The tool flange of a robot is driven through a reducer, and this gear sits on the reducer's input stub. Measure from the stub's shoulder, in mm.

Requirements:
- Stub 20 across and 21 long, shoulder 28 across, M8 thread in its end, key 6 × 6 × 18 with round ends standing 2.5 proud.
- Mesh with a pinion of 23 teeth, module 2, 20 degrees, 65 between centres, its teeth from 0 to 22. The pinion enters from the stub's free end.
- The housing is 102 across round the stub and ends at 33; the fastening must fit in too.
- Peak torque 31 N m, reversing, at up to 2,460 rpm in grease.
- Low backlash.
- Yearly need: 600.

With 65 mm between centres and 23 teeth on the pinion, 42 are left for the wheel. It is 88 mm over the tips, which leaves 7 mm to the housing's wall.

The gear is a flat disc 22 mm thick, as wide as the pinion's teeth, with no hub. It is 1 mm longer than the stub, so a washer and a low-headed M8 screw clamp it against the shoulder. The remaining 11 mm to the housing's end hold both.

The keyway is broached right through. At the peak the key carries 31 / 0.010 = 3.1 kN on 12 × 2.5 mm of straight flank, or about 103 MPa.

16MnCr5 is hobbed and case-hardened, then ground in the bore and on the flanks. Each tooth is 0.08 mm thin. The tips on the free side are bevelled by 2 mm, where the pinion slides in.

The model, in CadQuery:

```python
"""Wheel 6."""

import math
import cadquery as cq

LEAD = 0.8  # lead-in of every seat and spigot
BACKLASH = 0.08  # off each gear. A gear grinder finishes the hardened flanks to ISO 1328 grade 6; they are hobbed to that size here

module, teeth, length = 2, 42, 22
shaft, key = 20, (6, 6, 18, 3.5)


def polar(radius, angle):
    return radius * math.cos(math.radians(angle)), radius * math.sin(math.radians(angle))


def involute(a):
    return math.tan(a) - a


def toothed(module, teeth):
    """The outline of a 20 degree involute spur gear with a tooth on +x."""
    pitch, angle = module * teeth / 2, math.radians(20)
    base, root, tip = pitch * math.cos(angle), pitch - 1.25 * module, pitch + module

    def half(r):
        return math.degrees((math.pi * module / 2 - BACKLASH) / (2 * pitch) + involute(angle) - involute(math.acos(min(base / r, 1))))

    radii = [root + (tip - root) * (k / 5) ** 1.5 for k in range(6)]
    step = 360 / teeth
    profile = cq.Workplane("XY").moveTo(*polar(root, -half(root)))
    for k in range(teeth):
        middle = k * step
        rising = [polar(r, middle - half(r)) for r in radii]
        falling = [polar(r, middle + half(r)) for r in radii[::-1]]
        profile = (
            profile.spline(rising[1:], includeCurrent=True)
            .threePointArc(polar(tip, middle), falling[0])
            .spline(falling[1:], includeCurrent=True)
            .threePointArc(polar(root, middle + step / 2), polar(root, middle + step - half(root)))
        )
    return profile.close()


def spun(profile):
    """Revolves a closed (radius, height) profile about z."""
    return cq.Workplane("XZ").polyline(profile).close().revolve(360, (0, 0, 0), (0, 1, 0))


def keyway(shaft, key):
    """Width of the DIN 6885 keyway in a hub on that shaft, and its floor from the axis."""
    width, height, _, depth = key
    return width, shaft / 2 + height - depth + 0.3


def bore_profile(d, start, end):
    return [(0, start), (d / 2 + LEAD, start), (d / 2, start + LEAD), (d / 2, end - LEAD), (d / 2 + LEAD, end), (0, end)]


tip, lead = module * (teeth + 2) / 2, module
width, floor = keyway(shaft, key)

spur = (
    toothed(module, teeth)
    .extrude(length)
    .cut(spun([(tip - lead, length), (tip + 1, length - lead - 1), (tip + 1, length)]))  # leads the teeth into mesh
    .cut(spun(bore_profile(shaft, 0, length)))
    .cut(cq.Workplane("XY").box(floor, width, length, centered=(False, True, False)))
)

result = spur
```
